- Fixed friction face at the open end of a motor's holding brake; the lined disc is squeezed against it.
- Lining: ring 45–54 mm across, pressed on with 210 N; 2.1 N m to be held.
- The disc's boss, 39.5 mm across, turns inside the plate.
- Support: three 6 mm posts on a 61 mm circle at 15°, 135° and 255°, with an M3 screw through each, put in from the winding side.
- On that side a temperature sensor stands 0.9 mm from the plate, so nothing may project.
- A flat lead tube passes at 75°, its inner face 28 mm from the axis.
- Housing bore around it: 73 mm.
- Dry, with lining dust; 3,000 a year.

Nothing may stand out towards the sensor, so the screw heads have to sink into the plate. A 90° countersink from 6.72 to 3.4 mm is 1.7 mm deep, and 2.8 mm of S235 leaves 1.1 mm of straight hole below it.

The plate spans 53 mm from post to post. Taken as a clamped beam 6.85 mm wide, its narrowest, each span bends only about 0.01 mm under its 70 N. It is laser-cut, drilled and countersunk in a jig, then ground flat on both sides as a friction face.

The bore is 41.5 mm, 1 mm clear of the turning boss all round. The outside starts as a 71 mm circle and is cut by three flats 27.6 mm from the axis. One flat is there for the lead tube, whose inner face lies at 28 mm. A flat at 28 mm too would leave no play between them, and an error of 0.2 mm in the cutting could make the tube catch on the plate. At 27.6 mm the flats give the tube 0.4 mm of play, and all three still clear the lining's 27 mm radius by 0.6 mm. The rounded corners between them carry the screws.

CAD program (build123d, mm):

```python
"""Counter plate."""

from math import cos, radians, sin
from build123d import *

CLEARANCE = {2.5: 2.9, 3: 3.4, 4: 4.5}
WINDOW_R = 30.75
WINDOW_H = 5.5
LEAD_ANGLE = 75  # where the lead tube passes
NOTCH_FLOOR = WINDOW_R - WINDOW_H / 2  # the lead tube's inner face
NOTCH_PLAY = 0.4  # between the tube and its flat
BRAKE_PLATE_D = 71
BRAKE_PLATE_T = 2.8
COUNTER_BORE = 41.5
BRAKE_PCD = 61
SUNK_HEAD_D = 6.72


def polar(r, angle):
    return r * cos(radians(angle)), r * sin(radians(angle))


def circle_of(d, count, start):
    return [polar(d / 2, start + 360 * k / count) for k in range(count)]


SPACER_ANGLE = LEAD_ANGLE - 60
BRAKE_SCREWS = circle_of(BRAKE_PCD, 3, SPACER_ANGLE)


def counter_outline():
    """A ring with three flats, one of them for the lead tube."""
    with BuildSketch() as sketch:
        Circle(BRAKE_PLATE_D / 2)
        RegularPolygon(NOTCH_FLOOR - NOTCH_PLAY, 3, major_radius=False, rotation=SPACER_ANGLE, mode=Mode.INTERSECT)
        fillet([v for v in sketch.vertices() if abs(v.Y) > 1], 5)
        Circle(COUNTER_BORE / 2, mode=Mode.SUBTRACT)
    return sketch.sketch


with BuildPart() as plate:
    extrude(counter_outline(), BRAKE_PLATE_T)
    with Locations(*[Location((u, v, 0), (180, 0, 0)) for u, v in BRAKE_SCREWS]):
        CounterSinkHole(CLEARANCE[3] / 2, SUNK_HEAD_D / 2, BRAKE_PLATE_T, 90)

result = plate.part
```
